At the outer end of the lifting links hangs a head that carries the forearm's elbow joint. This is its side plate; two stand 106 mm apart. From the upper link pin as datum, the lower pin is 175 straight below. Both pins end in 35.95 mm sleeves that sit in the plate. The elbow's housing is a block 110 long and 106 wide, centred 150 ahead of the pins, from 134 to 213 below the datum. A cross plate, 12 thick and 140 high, joins the pair about 62 ahead, rising from the same lower level. With the heaviest load the forearm tips the head forward with 1.5 kN m, and when folded sideways it loads one plate up and the other down by 11 kN. Pins must be parallel. 120 a year.

The plate ties two pins to a block that sits low and forward, so its outline simply follows that path. It has a round lug of 42 mm radius at the upper pin, a straight back, a flat base at the block's underside, and a sloping front edge down to the nose.

Where the block begins, the plate is still about 145 mm deep. Half of the tipping moment there, 0.68 kN m, gives only 16 MPa in 12 mm S355. The nose stops 6 mm below the block's top, but the sloping edge climbs past that level within 9 mm, so there is no ledge to weld along. The upper seam runs inside instead, along the other 101 mm, in the corner between the block's top and the plate. It leaves out 40 mm at the block's middle, where the bearing's dust cap, 100 across, comes within 3 mm of the plate. Below the lower pin's hole 20 mm of plate remains, and behind it 24.

It is laser-cut, with the inner corner of the front edge rounded at 40 and the rear heel at 36. The 36 mm pin holes are cut small. After welding, each is bored through both plates in one pass, and both in the same clamping, so that the pins come out parallel whatever the welds have done.

The model, in FreeCAD:

```python
"""Head cheek."""

import math
import FreeCAD as App
import Part
from FreeCAD import Vector

CHEEK_T = 12
PIN_GAP = 175
CAP_SEAT = 36
HEAD_LUG = 42
HEAD_DEPTH = 213
HEAD_NOSE = 205
HEAD_BROW = (62, -46)
NOSE_Z = -140


def sin(angle):
    return math.sin(math.radians(angle))


def cos(angle):
    return math.cos(math.radians(angle))


# (x, y) corners; a third figure rounds that corner
corners = [(-HEAD_LUG, 0), (-HEAD_LUG, -HEAD_DEPTH, 36), (HEAD_NOSE, -HEAD_DEPTH, 3), (HEAD_NOSE, NOSE_Z, 6), (*HEAD_BROW, 40),
           (HEAD_LUG * cos(20), HEAD_LUG * sin(20))]
points = [Vector(c[0], c[1], 0) for c in corners]

# Straight sides, closed by the arc of the lug
edges = [Part.LineSegment(a, b).toShape() for a, b in zip(points, points[1:])]
edges.append(Part.Arc(points[-1], Vector(0, HEAD_LUG, 0), points[0]).toShape())
cheek = Part.Face(Part.Wire(edges)).extrude(Vector(0, 0, CHEEK_T))

for x, y, radius in (c for c in corners if len(c) == 3):
    middle = Vector(x, y, CHEEK_T / 2)
    cheek = cheek.makeFillet(radius, [e for e in cheek.Edges if e.CenterOfMass.distanceToPoint(middle) < 0.001])

for y in (0, -PIN_GAP):
    cheek = cheek.cut(Part.makeCylinder(CAP_SEAT / 2, CHEEK_T + 2, Vector(0, y, -1)))

result = cheek
Part.show(result)
```
